The fairing in front of a two-bladed aircraft propeller has to be designed. It turns with the propeller at up to 1,150 rpm and meets a fixed cowl behind it.

Distances are forward from the cowl's rim, on the propeller's axis.

- The cowl's rim is 439 mm across. Nothing may rub.
- Four metal tabs, 20 mm wide, face outward at a radius of 218.8 mm, 22° to either side of each blade's axis. Each takes a 2.9 mm tapping screw at 35 mm.
- A round stub, 49.8 mm across, ends at 231.5 mm and can centre the nose.
- The blades' middle is at 93.5 mm. Where they pass the fairing they are about 88 mm in chord and 42 mm thick, pitched 49° to the plane of rotation.
- It goes on and off from the front with the blades in place.
- The motor's cooling air leaves through it.
- Quantity: 12 a year; air pressure about 100 Pa.

A round shell in a dozen a year suits spinning: one simple former, no press tool. 3003 sheet forms well, here 1.2 mm thick. The air's load is slight, since 100 Pa over the whole front is 15 N. Rotation loads the shell more. It would stress an uncut ring by only about 2 MPa, but the slots cut the shell over 138 mm of its length, so about 310 N at each slot's edge must pass into the nearest screw and the closed front. If the screw took it all, it would press on its hole with about 90 MPa. Beside the slot the sheet, taken as a flat strip between screw and closed front, bends with about 60 MPa. Half-hard 3003 yields at about 145 MPa, so 1.2 mm holds.

The inside is 438 mm across, to slip over the tabs. A 185 mm radius leads to a small flat nose with a 50 mm hole that rides on the stub. The rim stops 4 mm ahead of the cowl.

Two slots, 110 mm wide, run forward from the rim, so the shell slides on over the blades. They leave roughly 20 mm beside each blade and 10 mm ahead of it, and this gap lets out the cooling air. The slots cut the rim in two. The four 3.4 mm screw holes sit close beside them, so the tabs tie the rim across each gap.

CAD program (CadQuery, mm):

```python
"""Spinner. z runs aft from the inside of its nose, and the cowl's rim lies at z = 230; the blades lie along x.
HUB_FACE, BLADE_SLOT_Z and SPINNER_SCREW_Z are measured forward from the cowl's rim."""

import cadquery as cq

NACELLE_R = 219
SPINNER_T = 1.2
SPINNER_RIM, SPINNER_BAND, SPINNER_R, SPINNER_INLET, BLADE_SLOT, BLADE_SLOT_Z = 4, 45, 185, 50, 110, 142
SPIDER_T = 2
TAB_SCREW = 10.5
SHELL_HOLE = 3.4
SPINNER_TABS = (22, 158, 202, 338)
HUB_FACE = 43.5

SPINNER_NOSE = SPINNER_BAND + SPINNER_R
SPINNER_SCREW_Z = HUB_FACE + SPIDER_T - TAB_SCREW


def spun():
    rim_z = SPINNER_NOSE - SPINNER_RIM
    outer_r = NACELLE_R + SPINNER_T
    shell = (
        cq.Workplane("XZ")
        .moveTo(SPINNER_INLET / 2, 0)
        .lineTo(NACELLE_R - SPINNER_R, 0)
        .tangentArcPoint((NACELLE_R, SPINNER_R), relative=False)
        .lineTo(NACELLE_R, rim_z)
        .lineTo(outer_r, rim_z)
        .lineTo(outer_r, SPINNER_R)
        .tangentArcPoint((NACELLE_R - SPINNER_R, -SPINNER_T), relative=False)
        .lineTo(SPINNER_INLET / 2, -SPINNER_T)
        .close()
        .revolve(360, (0, 0, 0), (0, 1, 0))
    )
    hole = (
        cq.Workplane("YZ", origin=(NACELLE_R, 0, SPINNER_NOSE - SPINNER_SCREW_Z))
        .circle(SHELL_HOLE / 2)
        .extrude(5, both=True)
    )
    for a in SPINNER_TABS:
        shell = shell.cut(hole.rotate((0, 0, 0), (0, 0, 1), a))
    return shell


SLOT_R = 30


def make_spinner():
    slot = (
        cq.Workplane("XY")
        .box(4 * NACELLE_R, BLADE_SLOT, 2 * BLADE_SLOT_Z)
        .edges("|X")
        .fillet(SLOT_R)
        .translate((0, 0, SPINNER_NOSE))
    )
    return spun().cut(slot)


result = make_spinner()
```
